Needed, 300 a year: the lid that closes a warehouse robot's body under its lifting deck, keeping out dust and fingers. It lies on two frame rails whose top is height zero, with M5 threads at x = ±100 and ±300, y = ±152.5 from the robot's middle. A collar of 398.4 x 266.4 mm, with screw heads and grease nipples that stand up to 1.8 mm out of it, rises and falls through its centre, and the gap round that must stay under 5 mm. The body's skin surrounds it: at the ends its inside is at x = ±448.5 and it rises 2 mm above the rails; along the sides it stops 14 mm below them, with a lip whose inner edge is at y = ±285; at the corners its inside runs at 45° from (448, 264) to (414, 298). The deck comes down to 32 mm above the rails' top and bends up to 3 mm lower under its load, and 25 mm must stay free for fingers over the lid and its screw heads, so the lid must stay thin.

The skin is high at the ends but low along the sides, so a flat lid would leave a 14 mm slit there. I fold a skirt down on both long sides and all four corner facets. It reaches 26 mm below the rails' top, so it overlaps the side lips by 12 mm and closes the view from the side. Its outer face is at y = 284, 1 mm inside the lips. The ends need no skirt, because the skin already stands higher than the lid.

Steel of 1.2 mm is stiff enough once it is folded and screwed to the rails at eight places, and it takes little of the room under the deck. Its screws need button heads, 2.75 mm high: 32 - 3 - 1.2 - 2.75 leaves just the 25 mm for fingers. It is laser cut, the corner flanges are folded first, and it is powder coated black. The length of 892 mm leaves 2.5 mm to the skin at each end.

The window measures 406 x 274 mm with 5 mm corners, which leaves about 4 mm round the collar and 2 mm at its nipples. Screw holes of 6.5 mm take up the frame's welding error.

CAD program (build123d, mm):

```python
"""Upper cover. Drawn upside down, as it is folded: its top face is z = 0, and the face that lies on the rails is z = 1.2.

The band is its skirt. COVER_Z (the rails' top) and BAND_Z (the skirt's lower edge) are heights over the floor.
"""

from build123d import *

SIDES = (-1, 1)  # left and right, or nose and tail
SHEET_HOLE = 6.5  # a wide hole for M5 in bent sheet
COVER_T, COVER_Z, BAND_Z, BAND_Y, BAND_CORNER = 1.2, 276, 250, 284, 22  # at its lowest, and bent by its rated load, the deck leaves the 25 mm that fingers need (ISO 13854)
COVER_WINDOW = (406, 274)  # the collar of the carriage slides in it, with a gap under 4 mm
COVER_L = 892
RAIL_Y = 152.5
COVER_SCREW_X = (-300, -100, 100, 300)
UP = (0, 0, 1)


def cut_corners(length, width, corner):
    x, y = length / 2, width / 2
    return [(x, corner - y), (x, y - corner), (x - corner, y), (corner - x, y), (-x, y - corner), (-x, corner - y), (corner - x, -y), (x - corner, -y)]


def folded(plane, t, *points, bend=1):
    """The section of sheet whose middle follows the points; bend is the inner radius, in thicknesses."""
    with BuildSketch(plane) as section:
        with BuildLine():
            FilletPolyline(*points, radius=(bend + 0.5) * t)
        trace(line_width=t)
    return section.sketch


def flange(a, b, t, height):
    """The section of a flange that turns up from the edge a to b of a floor (anticlockwise), 1 inside the corner a."""
    along = (Vector(b) - Vector(a)).normalized()
    plane = Plane(Vector(a) + along, x_dir=along.cross(Vector(UP)), z_dir=-along)
    return folded(plane, t, (-1, t / 2), (1.5 * t, t / 2), (1.5 * t, height)), along, (Vector(b) - Vector(a)).length - 2


edge = cut_corners(COVER_L, 2 * (BAND_Y - 2 * COVER_T), BAND_CORNER)
with BuildPart() as cover:
    with BuildSketch():
        Polygon(*edge, align=None)
        RectangleRounded(*COVER_WINDOW, 5, mode=Mode.SUBTRACT)
        with Locations(*[(x, s * RAIL_Y) for x in COVER_SCREW_X for s in SIDES]):
            Circle(SHEET_HOLE / 2, mode=Mode.SUBTRACT)
    extrude(amount=COVER_T)
    for k in (1, 2, 3, 5, 6, 7):
        section, along, length = flange(edge[k], edge[(k + 1) % 8], COVER_T, COVER_Z + COVER_T - BAND_Z)
        extrude(section, amount=length, dir=along)

result = cover.part
```
